- Upright between the upper and lower rail of a carrying cage.
- Datum: midway between the rails.
- Rails: round tubes of 22 mm diameter, parallel, their axes 152 mm above and below the datum. The upright stands square to both.
- Force: about 340 N of pull when people lift the cage by its upper rails, plus knocks in transport.
- Outdoors; rain must not get in at its ends.
- Four go into each cage: 160 a year.

The pull is small: 340 N on the 113 mm² of a 20 x 2 tube is 3 N/mm². Knocks and the weld decide the size instead.

A 20 mm tube is slightly thinner than the 22 mm rails, so its end can wrap round them. Each end is notched with a 22 mm cutter on the rail's axis. The tube then sits on the rail almost all round, and the weld has hardly any gap to fill. It is sawn to 292 mm first, which keeps the tips 6 mm short of each rail's axis and avoids thin, sharp horns. Between the notches 282 mm remain.

Mild steel tube is cheap, and welds to the rails without trouble. The coating goes on after welding, over the joints too.

CAD program (CadQuery, mm):

```python
"""Stanchion."""

import cadquery as cq

GUARD_TUBE = (22, 2)
GUARD_Z = (376, 680)
BAR_TUBE = (20, 2)
NOTCH_BACK = 6  # a notched bar ends so far short of the axis of the tube that it meets
BOTH = (-1, 1)


def round_tube(tube, length):
    """A length of round tube along X, centred."""
    return (
        cq.Workplane("YZ")
        .circle(tube[0] / 2)
        .circle(tube[0] / 2 - tube[1])
        .extrude(length / 2, both=True)
    )


span = GUARD_Z[1] - GUARD_Z[0]

notches = (
    cq.Workplane("XY")
    .pushPoints([(s * span / 2, 0) for s in BOTH])
    .circle(GUARD_TUBE[0] / 2)
    .extrude(BAR_TUBE[0], both=True)
)

bar = round_tube(BAR_TUBE, span - 2 * NOTCH_BACK).cut(notches)

result = bar
```
